The operator sets a miter gauge by this scale, up to 60° to each side of square. It lies on the gauge's swivelling head and is read against a lock handle that stays on the gauge's centre line.

- Head: a flat band round the pivot, free from 72 to 87 mm radius, and at least 65° to each side of the middle.
- Handle: its 24 mm washers are centred at 63 mm radius and pass 2.5 mm above the band. Seen from above, they hide everything inside 75 mm radius, and the handle, which widens to 28 mm at its top, everything inside 77 mm. Handle and washers are round and carry no mark.
- Reading: whole degrees, with 5° and 15° steps told apart at a glance.
- The marks must survive wood dust and daily wiping.
- No load beyond touch.

One is needed per machine, 300 a year.

Marks that are wiped daily should be cut in, not printed, so the ticks are engraved 0.3 mm deep. The laser that engraves them also cuts the outline, which needs no tool at 300 a year. The sheet is 5052 aluminium, 0.76 mm thick. It passes under the handle's washers with 1.7 mm to spare.

The strip runs from 74.5 to 85 mm radius, inside the free band, and spans 128°, so the last ticks stand 4° from its ends. Ticks start at 79.5 mm and run outward. A degree is narrowest at their start: 79.5 × π / 180 = 1.4 mm. With ticks 0.3 mm wide, single degrees stay apart.

Lengths of 2, 3.5 and 5 mm mark 1°, 5° and 15°. The longest ends at 84.5 mm radius, just inside the strip's edge. Neither the washers, which reach 75 mm, nor the handle's top, which reaches 77 mm, covers any of them.

Whole degrees can't be read against the handle and its washers: they are round and unmarked, and half a degree is only 0.7 mm at the ticks. So a pointer under the washers is asked of the gauge's designer, with its tip on the centre line at 79 mm radius, 2 mm beyond the handle's top and just short of the ticks. This is why the ticks run outward. If they ran inward from 84.5 mm, 5° and 15° ticks of 5 and 7 mm would show 5 and 5.5 mm past the tip, and the two would look alike. The tip is also bent down to just above the scale: left 1.7 mm up, it would read half a degree wrong from 22° to the side. The pointer must not turn with the handle, so it sits on two flats, 6 mm apart, of an M8 stud fixed in the gauge's bar, and the handle is tapped to screw onto that stud. The stud and the tapped handle are asked for with the pointer, and the scale reads whole degrees only with all three. The model below has only the scale.

The part in FreeCAD (millimetres):

```python
"""Gauge scale."""

import FreeCAD as App
import Part
from FreeCAD import Vector

GAUGE_SWING = 60
SCALE_R = (74.5, 85)
SCALE_ARC = 128
SCALE_T = 0.76
TICK_W, TICK_DEPTH, TICK_R, TICKS = 0.3, 0.3, 79.5, ((1, 2), (5, 3.5), (15, 5))  # degrees apart and length

Z = Vector(0, 0, 1)

strip = Part.makeCylinder(SCALE_R[1], SCALE_T, Vector(), Z, SCALE_ARC)
strip = strip.rotated(Vector(), Z, 270 - SCALE_ARC / 2)
strip = strip.cut(Part.makeCylinder(SCALE_R[0], SCALE_T))

# Ticks run outward from just beyond the pointer's tip; where they coincide, the longest one covers the others
ticks = []
for angle in range(-GAUGE_SWING, GAUGE_SWING + 1):
    length = max(length for pitch, length in TICKS if angle % pitch == 0)
    tick = Part.makeBox(length, TICK_W, TICK_DEPTH, Vector(TICK_R, -TICK_W / 2, SCALE_T - TICK_DEPTH))
    ticks.append(tick.rotated(Vector(), Z, 270 + angle))

result = strip.cut(ticks)
Part.show(result)
```
